A dark trim strip runs along the top of a window cleaning robot's shell. It hides an infrared eye, which must still see the remote through it, and leaves a status light visible.

It lies in a recess in a crown of 237 mm radius. The recess's floor curves along x only. It is 18.4 mm wide and 0.7 mm deep on its middle line, but only 0.3 mm at its long edges near the round end. It runs from x = -69.2, a square end with 1 mm corners, to x = 105.7, a half-round end; x = 0 is the crown's highest point. On its middle line, the eye looks through a 6 mm hole at x = 82. At x = 92 a clear rod, 3 mm across and upright, ends flush with the crown. The strip is bonded to the recess floor, gets wiped with damp cloths, and must not lift or catch a fingernail. We need 60,000 a year.

Tinted polycarbonate looks black but can pass infrared, so the eye needs no opening. Only the rod gets a hole, 3.3 mm across.

The strip has one thickness and one curve, so sheet does the job without a mould. I take 0.5 mm, which leaves the surface 0.2 mm below the crown on the middle line. Near the round end the long edges stand about 0.2 mm proud, so whether a fingernail catches there is to be tested. A steel-rule die cuts outline and hole together. It follows the model's outline unrolled, not seen from above, so the round end becomes a half oval, 10 mm long and 18 mm wide. At the rod the strip leans by 23°. A round 3.3 mm hole, cut square through the flat sheet, would leave the upright rod only 3.3 x cos 23° - 0.5 x sin 23° = 2.8 mm. The die therefore cuts an oval there, 3.8 mm along the strip and 3.3 mm across it, which leaves the rod 3.3 mm both ways.

The blank is about 180 mm long, measured round the curve. It is then curved warm to the recess. A flat strip would keep trying to straighten and would pull at the bond, most of all at its ends.

I make it 18 mm wide, from x = -69 to 105.5. That leaves 0.2 mm all round, enough to lay it in by hand. The corners of the square end have a 0.8 mm radius.

The model, in CadQuery:

```python
"""Strip."""

import cadquery as cq

HEIGHT = 97
CROWN_R = 237
STRIP_FROM, STRIP_TO, STRIP_W, STRIP_CORNER, STRIP_T, STRIP_SINK = -69, 105.5, 18, 0.8, 0.5, 0.7
LAMP_X, LAMP_D = 92, 3
FAR = 120  # beyond any face


def tongue(square_x, round_x, width, corner):
    """A tongue along x with one square and one round end."""
    return (
        cq.Workplane("XY")
        .moveTo(square_x, -width / 2)
        .lineTo(round_x - width / 2, -width / 2)
        .threePointArc((round_x, 0), (round_x - width / 2, width / 2))
        .lineTo(square_x, width / 2)
        .close()
        .extrude(FAR)
        .edges("|Z and <X")
        .fillet(corner)
    )


def strip_layer(grow, thick):
    """A layer of the strip's outline that lies on the floor of its recess."""
    layer = (
        cq.Workplane("XZ", origin=(0, 0, HEIGHT - CROWN_R))
        .circle(CROWN_R - STRIP_SINK + thick)
        .circle(CROWN_R - STRIP_SINK)
        .extrude(STRIP_W, both=True)
    )
    return layer.intersect(
        tongue(STRIP_FROM - grow, STRIP_TO + grow, STRIP_W + 2 * grow, STRIP_CORNER + grow)
    )


lamp_hole = cq.Workplane("XY").center(LAMP_X, 0).circle((LAMP_D + 0.3) / 2).extrude(FAR)
strip = strip_layer(0, STRIP_T).cut(lamp_hole)

result = strip
```
